This cover encloses the lower half of a robot's lift column, from the deck at 203 mm above the floor to an upper cover at 750 mm, and is lowered over the column from above. In plan, with the front trim's face as zero depth, the upper cover is 246 mm wide from 3 to 150 mm deep, with corner radii of 20 mm in front and 45 behind and a 3 mm wall. The column's back, at 124 mm, has M4 threads 14 mm each side of centre at heights of 480 and 700; a 68 mm wide metal strip closes the front, 3 mm panels are glued beside it, and two back covers are screwed on 26 mm each side of centre at 520 and 620. A cable chain inside reaches 97 mm to the left and 130 mm deep, cables leave at the back below 430 mm, and a limit switch's bracket on the right needs an access hole to its two M4 screws, 91 mm deep and 6.5 mm above and below 536 mm. The lift motor, 45 mm across and centred at 400 mm, sticks out of the column's back to 176 mm deep, and the column's foot plate, 160 mm wide and 10 mm thick, lies on the deck and reaches 154 mm deep. 40 a year.

A tall shell that continues the upper cover's outline, with bosses at several depths, is a natural printed part at 40 a year. It is PA12, filled and painted, with a 3 mm wall that matches its neighbour.

At the top a lip stands 6 mm up inside the upper cover, 0.7 mm clear of its wall, so the two line up without screws at the seam. The lip is cut away behind the front face.

The front slot is 69.2 mm wide, which leaves the strip 0.6 mm a side. The face beside it lies 3 mm back, so the glued panels come flush with the strip. At the back a rounded opening, 168 mm wide and reaching up to 430 mm above the floor, lets the cables out. It is open at the bottom, so that the cover can come down past the lift motor, and it clears the motor by 7.5 mm above and the foot plate by 4 mm a side.

Four hollow bosses reach in to the column's back. Their screws clamp a 4 mm floor right on the metal, so tightening them doesn't bend the wall. Four more bosses have 2.8 mm pilot holes for the back covers' tapping screws. A 5 mm hole lies over the limit switch's bracket, midway between its two screws: a ball-ended 2.5 mm key reaches both through it, tilted by 7 degrees.

The model, in OpenSCAD:

```openscad
// Lower housing.

$fn = 96;

LIFT_RANGE = [-200, 410];  // the lift's travel down and up from its drawn place
SHEET = 3;
DECK_Z = 200;
DECK_TOP = DECK_Z + SHEET;
COVER = 3;
GUARD_POSTS = [[26, 520], [26, 620]];
COLUMN_X = 60;
COLUMN_Y = [54, 124];
CLAMP_Z = 745;
LIMIT_SCREW_Y = 91;
LIMIT_BEYOND = 9;  // each limit switch stands so far beyond the end of its magnet's travel
LIMIT_Z = CLAMP_Z + LIFT_RANGE[0] - LIMIT_BEYOND;
HOUSING_Y = [3, 150];
HOUSING_SPLIT = 750;
STRIP_X = 34;
HOUSING_HALF = 123;
HOUSING_R = [20, 45];  // front and back corners
HOUSING_SCREWS = [for (s = [1, -1], z = [480, 700]) [s * 14, z]];
HEIGHT = 1800;
PILOT = 2.8;  // for 3.5 mm screws
SIDES = [1, -1];
eps = 0.01;

module oblong(u0, u1, v0, v1, r) {
    translate([u0 + r, v0 + r])
        offset(r = r)
            square([u1 - u0 - 2 * r, v1 - v0 - 2 * r]);
}

module block(x, y, z) {
    translate([x[0], y[0], z[0]])
        cube([x[1] - x[0], y[1] - y[0], z[1] - z[0]]);
}

function both(half) = [-half, half];

// Cylinders along y from a to b, at spots in x and z
module rod(d, a, b, spots) {
    for (s = spots)
        translate([s[0], a, s[1]])
            rotate([-90, 0, 0])
                cylinder(d = d, h = b - a);
}

module plan(inset = 0) {
    hull()
        for (s = SIDES) {
            translate([s * (HOUSING_HALF - HOUSING_R[0]), HOUSING_Y[0] + HOUSING_R[0]])
                circle(r = HOUSING_R[0] - inset);
            translate([s * (HOUSING_HALF - HOUSING_R[1]), HOUSING_Y[1] - HOUSING_R[1]])
                circle(r = HOUSING_R[1] - inset);
        }
}

module plan_prism(a, b, inset = 0) {
    translate([0, 0, a])
        linear_extrude(b - a)
            plan(inset);
}

// Bosses inside the housing's back
module housing_bosses(to_column, for_covers) {
    back = HOUSING_Y[1];
    difference() {
        union() {
            children();
            rod(12, COLUMN_Y[1], back - 1, to_column);
            rod(9, back - 11, back - 1, for_covers);
        }
        rod(8, COLUMN_Y[1] + 4, back + 1, to_column);
        rod(4.5, COLUMN_Y[1] - eps, back, to_column);
        rod(PILOT, back - 11 - eps, back + 1, for_covers);
    }
}

// In the housing's right side, over a limit switch's bracket.
module side_hole(z) {
    translate([-HOUSING_HALF - eps, LIMIT_SCREW_Y, z])
        rotate([0, 90, 0])
            cylinder(d = 5, h = HOUSING_HALF - COLUMN_X + eps);
}

module shell() {
    difference() {
        union() {
            plan_prism(DECK_TOP, HOUSING_SPLIT - 0.3);
            plan_prism(HOUSING_SPLIT - 0.3 - eps, HOUSING_SPLIT + 6, COVER + 0.7);  // lip for the upper housing
        }
        plan_prism(DECK_TOP - eps, HOUSING_SPLIT - 6, COVER);
        plan_prism(DECK_TOP - eps, HOUSING_SPLIT + 6 + eps, COVER + 2.5);
        block(both(100), [HOUSING_Y[0] + COVER, 20], [0, HEIGHT]);
        block(both(STRIP_X + 0.6), [0, 20], [0, HEIGHT]);  // the slot that the centre strip closes
        // lets out the cables and the lift motor's end
        translate([0, 160, 0])
            rotate([90, 0, 0])
                linear_extrude(40)
                    oblong(-84, 84, 150, 430, 25);
        side_hole(LIMIT_Z);
    }
}

housing_bosses(HOUSING_SCREWS, [for (s = SIDES, p = GUARD_POSTS) [s * p[0], p[1]]])
    shell();
```
